Design the upper body of a palm-sized toy quadcopter, 200,000 a year. Datum: floor, midway between the rotors, nose to -y, in mm.

- Lower frame: seam at z 24, from y -29 to 33, 46 wide at the shoulders. Screw seats, 3.2 bore, at (0, -20), (±18, 0) and (0, 30), floor z 20.7. The 1.4 screws rise 3 above that.
- Nose light: a 2.2 neck lies in the seam at the nose, with a 3.2 flange behind.
- Propeller guards: radius 19.9 round (±27.6, ±22.6), top z 28. They must come off by sliding 1.5 outward at 30° to x, with your part in place, yet look tucked under it.
- Coloured back panel: 46 by 27, from y -26 to 20. It is screwed from below at (0, -8.2) and (0, 12), on seats at z 29.3, and takes a 20 N thumb.
- Power switch: plunger at (0, 22.55), top z 29, 2.5 N, 0.2 travel. A finger works it through your part.
- Flight board: from z 21.2 to 22, with a 3.6 hole over the screw seat at (0, -20). All that stands on it, except the switch's plunger, stays below z 26.

The shell closes the body, carries the back panel and passes a finger's push to the switch. It is injection-moulded in ABS with walls of about 1 mm, and the mould opens at the seam without slides. For that, the backs of the laps over the guards lean 0.75° in the sense that frees the core as it draws downward. Leaning the other way, they would trap it by about 0.04 mm over their 3 mm of height.

Four 3 mm bosses reach down to the frame's seats. A window takes the panel. Under each panel screw a pair of beams, about 1.2 wide and 2.8 deep, crosses the window and carries the thumb's load to the flanks. The window's edge leans about 3° to 4.5° so that the mould halves shut cleanly.

The edge laps over the guards by 0.7 mm in front and 1.1 mm behind, 0.2 mm above them. At the rear lap's far end, 41.5° off the slide, a guard's edge still draws back by 1.5 × cos 41.5° = 1.12 mm, so it just comes free.

The button is a tongue cut out by a 0.95 mm slot, which leaves room for a steel blade in the mould. Its neck is thinned from below to bend easily. A pin under it stops 0.05 mm above the plunger. Tolerances can use up that gap, but the tongue is too soft to hold the switch shut: at about 6 N/mm it would have to be bent by 2.5 / 6 = 0.4 mm, on top of the 0.2 mm travel.

CAD program (build123d, mm):

```python
"""Shell."""

import functools
import math
from build123d import *

ROTOR_X, ROTOR_Y = 27.6, 22.6
ROTORS = {"front left": ((ROTOR_X, -ROTOR_Y), 150, 212), "front right": ((-ROTOR_X, -ROTOR_Y), 30, 29),
          "rear right": ((-ROTOR_X, ROTOR_Y), 330, 212), "rear left": ((ROTOR_X, ROTOR_Y), 210, 29)}
WALL, DRAFT = 1, 0.75
GAP, PLAY = 0.1, 0.2  # between mouldings: on each side of a seat, and where several tolerances add up
LEAN = math.tan(math.radians(DRAFT))
SHUT_OFF = 3.5  # the lean of an opening's edge where one half of the mould shuts on the other
SHUT_LEAN = math.tan(math.radians(SHUT_OFF))
SEAM_Z = 24
SPOKE_W = 3.5
GUARD_OUT = 19.9
GUARD_TOP = 28
NOSE_Y, NOSE_L, TAIL_Y, TAIL_X = -29.2, 4.2, 33, 4.5
SHOULDER_X = 23
SHOULDER_Y = 13
ROOF = [(NOSE_Y + NOSE_L, 29.6, 4.4, 29.2, 7.6, 27.6, 8.9), (-22, 30.8, 5.4, 30.2, 8.6, 28.7, 10),
        (-18.5, 31.9, 6.7, 31, 9.6, 29.2, 11.5), (-14, 33.2, 8.5, 31.7, 11.7, 29.2, 14.3),
        (-9, 34.5, 10.8, 31.6, 15.5, 28.5, 19.5), (-5, 35, 12.3, 31.3, 19, 28.1, 24.5),
        (0, 35.2, 13.4, 31.1, 21, 27.8, 27), (5, 35.2, 12, 32, 19, 28.2, 24.5),
        (10, 35.2, 10, 33, 15, 29.4, 19.5), (15, 35, 8, 33.4, 11.8, 30.2, 15.2),
        (20, 34.2, 6, 33.5, 10, 30.4, 12.4), (26, 33.2, 5.3, 32.4, 9, 29.8, 11.3),
        (35, 30.6, 4.4, 30, 7.6, 27.9, 9.6)]
LAP_FRONT, LAP_REAR, LAP_TOP = (19.2, 3, 43), (18.8, -9.5, 64), 31
PANEL_EDGE = [(0, -26.1), (3.1, -25), (5.2, -22.6), (7.4, -18.6), (10, -12.2), (12.6, -4.3), (13.6, -0.4), (12.7, 3.1),
              (10.1, 10), (8.7, 14.6), (7.6, 17.4), (5.8, 19), (3, 19.6), (0, 19.7)]
WINDOW_Z = (29.2, 34)  # the height of the window's rim at its front and rear ends
BAR_Z, BAR_W = 26.5, 4  # bar that carries the nose's boss across the window
BEAM_TOP, BEAM_W, BEAM_GAP = 29.3, 1.45, 2.9  # a pair of beams and a seat under each boss of the back panel
PANEL_SCREWS = [(0, -8.2), (0, 12)]
BUTTON_Y, BUTTON_R, BUTTON_NECK, BUTTON_ROOT, BUTTON_SLOT, BUTTON_Z = 23.8, 2.1, 2.5, 28.4, 0.95, 30.5  # a slot wide enough for a steel blade
BUTTON_UNDER = [(24, 32.3), (25, 32.35), (27.4, 31.85), (BUTTON_ROOT, 31.3)]  # y, underside: the tongue's neck is thinner than its root, and so takes more of the bend
PUSH_Y, PUSH_D, PUSH_GAP = 22.55, 1.5, 0.05  # the pin under the button stands clear of the switch, and the tongue is too soft to hold even the highest switch shut
LENS_NECK_D, LENS_NECK_L, LENS_FLANGE_D, LENS_FLANGE_L = 2.2, 1.6, 3.2, 0.7
PILOT_D = 1.1
CLEAR_D = 1.6
BOSS_D = 3
SHELL_SCREWS, SHELL_PILOT_TOPS = [(0, -20), (18, 0), (-18, 0), (0, 30)], (26.3, 27.5, 27.5, 28.8)
SPIGOT = 0.5
BOARD_Z = 21.2
BOARD_T = 0.8
BOARD_TOP = BOARD_Z + BOARD_T
SWITCH_H = 7


def outline(plane, points):
    """A sketch of straight lines on a plane."""
    with BuildSketch(plane) as sketch:
        with BuildLine():
            Polyline(*points, close=True)
        make_face()
    return sketch.sketch


def turned(profile, arc=360):
    """A profile (r, z) revolved about z; an arc lies evenly about +x."""
    with BuildPart() as part:
        revolve(outline(Plane.XZ.rotated((0, 0, -arc / 2 if arc < 360 else 180)), profile), Axis.Z, arc)
    return part.part


def peg(d, root, tip):
    """A round boss or core pin of diameter d at its tip, with draft."""
    return turned([(0, root), (d / 2 + abs(tip - root) * LEAN, root), (d / 2, tip), (0, tip)])


def drafted(points, root, tip, angle=DRAFT):
    """A plan outline at height root that runs to height tip and narrows by the draft."""
    with BuildPart() as part:
        extrude(outline(Plane.XY.offset(root), points), abs(tip - root), dir=(0, 0, math.copysign(1, tip - root)), taper=0)
        draft(part.faces().filter_by(Plane.XY, reverse=True), Plane((0, 0, root), z_dir=(0, 0, tip - root)), angle)
    return part.part


def oblong(x0, x1, y0, y1):
    return [(x0, y0), (x1, y0), (x1, y1), (x0, y1)]


def both_sides(half):
    """A closed plan outline from its +x half."""
    return half + [(-x, y) for x, y in reversed(half) if x]


def faired(rows, count, grade=1):
    """So many rows on curves through the given ones that never overshoot them, then smoothed a little; a grade over 1 crowds them toward the first."""
    steps = [math.hypot(b[0] - a[0], max(abs(v - u) for u, v in zip(a[1:], b[1:]))) for a, b in zip(rows, rows[1:])]
    rates = [[(v - u) / h for u, v in zip(a, b)] for a, b, h in zip(rows, rows[1:], steps)]
    slopes = [rates[0], *([2 * p * q / (p + q) if p * q > 0 else 0 for p, q in zip(a, b)] for a, b in zip(rates, rates[1:])), rates[-1]]
    out = []
    for i in range(count):
        s, k = sum(steps) * (0.3 * i / (count - 1) + 0.7 * (i / (count - 1)) ** grade), 0
        while k < len(steps) - 1 and s > steps[k]:
            s, k = s - steps[k], k + 1
        t, h = s / steps[k], steps[k]
        out.append([(1 + 2 * t) * (1 - t) ** 2 * a + t * (1 - t) ** 2 * h * p + t * t * (3 - 2 * t) * b + t * t * (t - 1) * h * q
                    for a, b, p, q in zip(rows[k], rows[k + 1], slopes[k], slopes[k + 1])])
    for _ in range(2):
        out[1:-1] = [[(u + 2 * v + w) / 4 for u, v, w in zip(*three)] for three in zip(out, out[1:], out[2:])]
    return out


def nose_rings(wall):
    """Stations of the rounded nose: y, how full its plan is there, and how far along it they lie."""
    *turns, last = (math.radians(a) for a in range(8, 73, 8))
    along = lambda t: (1 - math.cos(t)) / (1 - math.cos(last))
    return [(NOSE_Y + wall + (NOSE_L - wall) * along(t), math.sin(t) / math.sin(last), along(t)) for t in turns]


def roof_section(y, crown, x1, z1, x2, z2, half, foot):
    flank = [(half, 0), (x2, z2), (x1, z1)]
    points = [Vector(x, y, SEAM_Z + z) for x, z in both_sides(flank + [(0, crown)])]
    lean = min(0.04 + half / crown * 0.02, 0.1)
    ways = [Vector(-lean, 0, 1).normalized(), Vector(-lean, 0, -1).normalized()]
    curve = Edge.make_spline(points, ways, scale=False)
    arch = Edge.make_spline([curve @ (k / 16) for k in range(17)], [w * curve.length / 16 for w in ways], parameters=list(range(17)), scale=False)
    return Wire([arch, *Wire.make_polygon([points[-1], (-half, y, foot), (half, y, foot), points[0]], close=False).edges()])


@functools.cache
def roof(wall=0):
    """The shell's outer body, or with a wall the room inside it."""
    rows = [(y, crown - SEAM_Z - wall * 1.05, x1 - wall * 0.25, z1 - SEAM_Z - wall * 1.05, x2 - wall * 0.7, z2 - SEAM_Z - wall * (0.6 + half / 40), half - wall)
            for y, crown, x1, z1, x2, z2, half in ROOF]
    nose = [(y, *(full * size for size in rows[0][1:])) for y, full, _ in nose_rings(wall)]
    return Solid.make_loft([roof_section(*row, SEAM_Z - 1 - wall) for row in faired(nose + rows, 38, 2)])


def body_plan(wall=0):
    """Seen from above: the flat ends of the shoulders and the chamfered tail."""
    return both_sides([(SHOULDER_X - wall, NOSE_Y - 3), (SHOULDER_X - wall, SHOULDER_Y - wall * 0.4), (TAIL_X - wall * 0.4, TAIL_Y - wall)])


def cage_place(name):
    centre, inward, _ = ROTORS[name]
    return Location((*centre, 0), inward)


def lens_place():
    return Location((0, NOSE_Y, SEAM_Z), (90, 0, 90))


def lens_seat():
    """The bore in the seam that holds the nose lens by its neck."""
    return lens_place() * turned([(0, 1.2), (LENS_NECK_D / 2 + GAP, 1), (LENS_NECK_D / 2 + GAP, -LENS_NECK_L + GAP), (LENS_FLANGE_D / 2 + GAP, -LENS_NECK_L + GAP),
                                  (LENS_FLANGE_D / 2 + GAP, -LENS_NECK_L - LENS_FLANGE_L - GAP), (0, -LENS_NECK_L - LENS_FLANGE_L - GAP)])


def panel_outline(z, grow=-GAP, lean=0):
    """The shield-shaped outline of the back panel, or grown, of its window; with a lean it widens upward from the window's rim."""
    (_, front), (_, rear) = PANEL_EDGE[0], PANEL_EDGE[-1]
    wide = max(x for x, _ in PANEL_EDGE)
    out = lambda y: grow + lean * (z - WINDOW_Z[0] - (WINDOW_Z[1] - WINDOW_Z[0]) * (y - front) / (rear - front))
    points = [(x * (1 + out(y) / wide * 1.3), y + out(y) * (2 * y - front - rear) / (rear - front)) for x, y in both_sides(PANEL_EDGE)]
    with BuildSketch(Plane.XY.offset(z)) as sketch:
        with BuildLine():
            Spline(*points, periodic=True)
        make_face()
    return sketch.sketch


@functools.cache
def panel_window():
    with BuildPart() as part:
        loft([panel_outline(z, 1.5 * GAP, SHUT_LEAN) for z in (BAR_Z + WALL, BAR_Z + 11)], ruled=True)
        add(drafted(oblong(-20, 20, PANEL_SCREWS[0][1] - BEAM_GAP / 2 - BEAM_W - 0.4, TAIL_Y), BAR_Z, BEAM_TOP, SHUT_OFF), mode=Mode.SUBTRACT)
    return part.part


@functools.cache
def button_slot():
    """The keyhole slot that frees the button's tongue."""
    with BuildPart() as part:
        with BuildSketch(Plane.XY.offset(BUTTON_Z)):
            for grow, mode in ((BUTTON_SLOT, Mode.ADD), (0, Mode.SUBTRACT)):
                with Locations((0, BUTTON_Y)):
                    Circle(BUTTON_R + grow, mode=mode)
                    Rectangle(BUTTON_NECK + 2 * grow, BUTTON_ROOT - BUTTON_Y, align=(Align.CENTER, Align.MIN), mode=mode)
        extrude(amount=5)
    return part.part


def button_relief():
    """What thins the tongue's neck from below; its sides run out in the slot."""
    with BuildPart() as part:
        for y, z in BUTTON_UNDER:
            with BuildSketch(Plane.XZ.offset(-y)):
                Polygon(*both_sides([(BUTTON_NECK / 2 + BUTTON_SLOT, z - BUTTON_SLOT), (BUTTON_NECK / 2 + GAP, z)]), align=None)
        loft(ruled=True)
    return part.part


def laps():
    """For each ring: the place of the shell's lap over it, the radius of the lap's edge, and its arc."""
    for name, ((x, y), _, _) in ROTORS.items():
        radius, middle, arc = LAP_FRONT if y < 0 else LAP_REAR
        yield cage_place(name) * Rot(0, 0, middle if x > 0 else -middle), radius, arc


def guard_rooms():
    """Where the guards lie against the shell's edge and pass under its laps."""
    clear, foot = GUARD_OUT + GAP, SEAM_Z - 3
    room = turned([(0, foot), *((clear + (GUARD_TOP - z) * SHUT_LEAN, z) for z in (foot, LAP_TOP)), (0, LAP_TOP)]).rotate(Axis.Z, 180)
    fan = lambda arc: [(x, side * x * math.tan(math.radians(arc / 2))) for x, side in ((SPOKE_W, -1), (GUARD_OUT + 2, -1), (GUARD_OUT + 2, 1), (SPOKE_W, 1))]
    return [place * (room - drafted(fan(arc), GUARD_TOP + PLAY, LAP_TOP + 1, -SHUT_OFF)) for place, _, arc in laps()]


def scallops(wall=0):
    """The cones that hollow the shell's flanks above the rings; with a wall, the backs of the laps.
    Both widen upward, so that the mould's upper half draws free of the fronts and its core of the backs."""
    foot = GUARD_TOP + (PLAY if wall else -1)
    cone = lambda r: [(1, foot), (r, foot), (r + 14 * LEAN, foot + 14), (1, foot + 14)]
    return [place * turned(cone(radius + wall), arc if wall else 180) for place, radius, arc in laps()]


@functools.cache
def shell_outside():
    with BuildPart() as part:
        add(roof())
        add(drafted(body_plan(), SEAM_Z, SEAM_Z + 14), mode=Mode.INTERSECT)
        add(scallops(), mode=Mode.SUBTRACT)
        add([panel_window(), button_slot()], mode=Mode.SUBTRACT)
    return part.part


def shell_pegs(root):
    """The four screw bosses, from their tips up to the height root."""
    return [Pos(*at) * peg(BOSS_D, root, BOARD_Z - SPIGOT) for at in SHELL_SCREWS]


@functools.cache
def shell_room():
    """The inside of the shell, less its bosses, the button's pin and the beams across its window."""
    with BuildPart() as part:
        add(roof(WALL))
        add(drafted(body_plan(WALL), SEAM_Z - 0.5, SEAM_Z + 14), mode=Mode.INTERSECT)
        add(scallops(WALL + 0.15), mode=Mode.SUBTRACT)
        add(button_relief())
        with Locations(SHELL_SCREWS[0]):
            add(drafted(oblong(-15, 15, -BAR_W / 2, BAR_W / 2), BAR_Z + 10, BAR_Z), mode=Mode.SUBTRACT)
        beams = [drafted(oblong(-SHOULDER_X, SHOULDER_X, side * BEAM_GAP / 2, side * (BEAM_GAP / 2 + BEAM_W)), BAR_Z + 10, BAR_Z) for side in (1, -1)]
        seat = drafted(oblong(-BOSS_D, BOSS_D, -BEAM_GAP / 2 - 0.5, BEAM_GAP / 2 + 0.5), BEAM_TOP + 1, BEAM_TOP - WALL)
        with Locations(*PANEL_SCREWS):
            add([*beams, seat], mode=Mode.SUBTRACT)
        add(drafted(oblong(-WALL / 2, WALL / 2, SHELL_SCREWS[-1][1], TAIL_Y), BAR_Z + 10, SEAM_Z + 0.5), mode=Mode.SUBTRACT)
        add(shell_pegs(BAR_Z + 10) + [Pos(0, PUSH_Y) * peg(PUSH_D, BAR_Z + 10, BOARD_TOP + SWITCH_H + PUSH_GAP)], mode=Mode.SUBTRACT)
    return part.part


def pilot_hole(foot, top):
    """A screw's hole in a hanging boss, cored up to the wall, or in the tail to about 2 mm below it."""
    return turned([(0, foot - 0.1), (PILOT_D / 2 + 0.3, foot - 0.1), (PILOT_D / 2, foot + 0.2), (PILOT_D / 2, top), (0, top)])


def shell_holes():
    clear = turned(oblong(0, CLEAR_D / 2, BEAM_TOP - WALL - 0.1, BEAM_TOP))
    return [Pos(*at) * pilot_hole(BOARD_Z - SPIGOT, top) for at, top in zip(SHELL_SCREWS, SHELL_PILOT_TOPS)] + [Pos(*at) * clear for at in PANEL_SCREWS] + [lens_seat()]


@functools.cache
def make_shell():
    """Upper shell: nose, shoulders, tail with the power button, and the window for the back panel."""
    with BuildPart() as part:
        add(shell_outside())
        add(shell_room(), mode=Mode.SUBTRACT)
        add(guard_rooms(), mode=Mode.SUBTRACT)
        add(shell_pegs(SEAM_Z))
        add(shell_holes(), mode=Mode.SUBTRACT)
    return part.part


result = make_shell()
```
